Holds a patient's thumb against the padded extension of a hand splint, and senses how hard the index finger pinches it.

Datum: thumb axis; x to the tip, z toward the splint; mm.

- Thumb radius 8.5, tapering to 7 at the tip; the ring goes on and off over the tip, and the tip stays bare.
- Padded extension: from z 8.5 to 14.7, up to 21 wide across y.
- The index finger meets the pulp side 25° round toward −y from straight below, about 4 ahead of the ring's middle.
- Pinch up to 15 N, through a film sensor with a 7.6 head, 0.2 thick, and a load disc 4 × 0.8; its tail is 5.5 wide.
- Length along the thumb: 20 at most.
- Worn on skin, in sweat.
- Yearly need: 40.

The ring stretches over the thumb and then has to stay put, which calls for rubber. It is moulded in TPU with a 2 mm wall, 17 mm long.

The bore has a radius of 8.2 mm, 0.3 under the thumb, so it grips lightly. Above it a channel of 23 × 6.8 mm takes the padded extension, with 1 mm to spare on each side.

On the pulp side the wall splits into a 1.1 mm floor, a 1 mm slit for film and disc, and a 1.4 mm flap. The whole pad is turned 25°, so its face lies where the index lands. The flap is flat and its face stands 3.2 mm off the thumb, which keeps the pinch close to the natural one. Its root runs out into the ring, while the other edge is open and free to press on the disc.

The section is the same along the whole length, so two plain mould plates can part it at mid-length. The ridge on top and the bar on one side have 45° flanks and release the same way.

CAD program (build123d, mm):

```python
"""Thumb ring."""

from functools import cache
from build123d import *

SHELL_WALL = 3
LINER_WALL = 3.2
THUMB_RADIUS = 8.5
CLASP_GRIP = 0.3
PAD_FLAP = 1.4
FLAP_ROOT = 1.4
RING_WIDE, RING_WALL, RING_CHANNEL, RING_CORNER, RING_RIDGE, RING_BAR = 17, 2, 23, 3, (7, 1.4), (12, 4, 0.5)
RING_PAD_TURN = 25
RING_SKIN = 1.1
SENSOR_THICK = 0.2
DISC_THICK = 0.8
SMALL_HEAD = 7.6
PAD_SLIT = SENSOR_THICK + DISC_THICK
RING_BORE = THUMB_RADIUS - CLASP_GRIP
RING_OUTSIDE, RING_FLOOR = RING_BORE + RING_WALL, RING_BORE + RING_SKIN


def ring_flap():
    """On the pulp the ring's wall is split into a floor and a flap, with sensor and load disc between them. The flap's root runs out into the ring."""
    half, floor, face = SMALL_HEAD / 2 + 0.5, -RING_FLOOR, -RING_FLOOR - PAD_SLIT - PAD_FLAP
    with BuildSketch() as flap:
        Polygon((-half - FLAP_ROOT / 2, face), (half, face), (half, floor), (1 - RING_OUTSIDE, -half), align=None)
        fillet(flap.vertices().sort_by_distance((-half, face, 0))[0], RING_CORNER)
        fillet(flap.vertices().sort_by_distance((half, face, 0))[0], 1)
    with BuildSketch() as slit:
        with Locations((-half, floor)):
            Rectangle(RING_OUTSIDE + half, PAD_SLIT, align=(Align.MIN, Align.MAX))
    return [Rot(0, 0, -RING_PAD_TURN) * shape.sketch for shape in (flap, slit)]


@cache
def make_thumb_ring():
    stack, side = LINER_WALL + SHELL_WALL, RING_CHANNEL / 2 + RING_WALL
    channel = THUMB_RADIUS + stack / 2 - 0.3
    flap, slit = ring_flap()
    with BuildPart() as part:
        with BuildSketch(Plane.YZ):
            Circle(RING_OUTSIDE)
            Rectangle(2 * RING_OUTSIDE, channel, align=(Align.CENTER, Align.MIN))
            add(flap)
            add(slit, mode=Mode.SUBTRACT)
            with Locations((0, channel)):  # the channel takes the shell's thumb extension
                RectangleRounded(2 * side, stack + 0.6 + 2 * RING_WALL, RING_CORNER)
                RectangleRounded(RING_CHANNEL, stack + 0.6, RING_CORNER - RING_WALL, mode=Mode.SUBTRACT)
            Circle(RING_BORE, mode=Mode.SUBTRACT)
            Rectangle(2 * RING_BORE - 0.2, THUMB_RADIUS, align=(Align.CENTER, Align.MIN), mode=Mode.SUBTRACT)
        extrude(amount=RING_WIDE / 2, both=True)
        with BuildSketch(Plane.XY.offset(THUMB_RADIUS + stack + RING_WALL)):
            RectangleRounded(RING_RIDGE[0] + 2, RING_CHANNEL - 2 * RING_CORNER, 1.5)
        extrude(amount=RING_RIDGE[1], taper=45)
        with BuildSketch(Plane.XZ.offset(side)):
            with Locations((0, channel)):
                RectangleRounded(*RING_BAR[:2], 1)
        extrude(amount=RING_BAR[2], taper=45)
    return part.part


result = make_thumb_ring()
```
